Brake resistors on a power card lie in two layers, and their lugs are clamped on M4 screws. Between the layers, each screw holds a 1.2 mm connecting bar, with one of these parts below it and one above. They rest on flat faces 1 mm above the lower tubes' axis and 1 mm below the upper tubes' axis. The tubes carry live bands 19.4 mm across that must not touch, and the two layers may measure 41 mm at most over the bands. Lugs and bar are 9 mm wide. Up to 8.6 A passes through the joint, which may reach 190 °C. A year's need is 16,000.

Length is the choice that matters. The layers lie two lengths plus 3.2 mm apart. Under 8.1 mm the bands touch; over 9.2 mm the pack grows past 41 mm. At 9 mm the bands clear each other by 1.8 mm and the pack measures 40.6 mm.

The part is a plain tube, 8 mm outside, so it stays within the 9 mm lugs. The 4.5 mm bore slips over the M4 screw. That leaves 34 mm² of brass, ample for 8.6 A.

Free-cutting C360 is drilled and parted off round bar, then faced to length, since both ends carry current and must sit flat. Nickel plating keeps those faces sound at a heat that tin wouldn't stand.

CAD program (OpenSCAD, mm):

```openscad
// Spacer.

$fn = 96;

SPACER_D = 8;
SPACER_L = 9;
bore = 4.5;  // M4 clearance
d = SPACER_D;
height = SPACER_L;
eps = 0.01;

difference() {
    cylinder(d = d, h = height);
    translate([0, 0, -eps])
        cylinder(d = bore, h = height + 2 * eps);
}
```
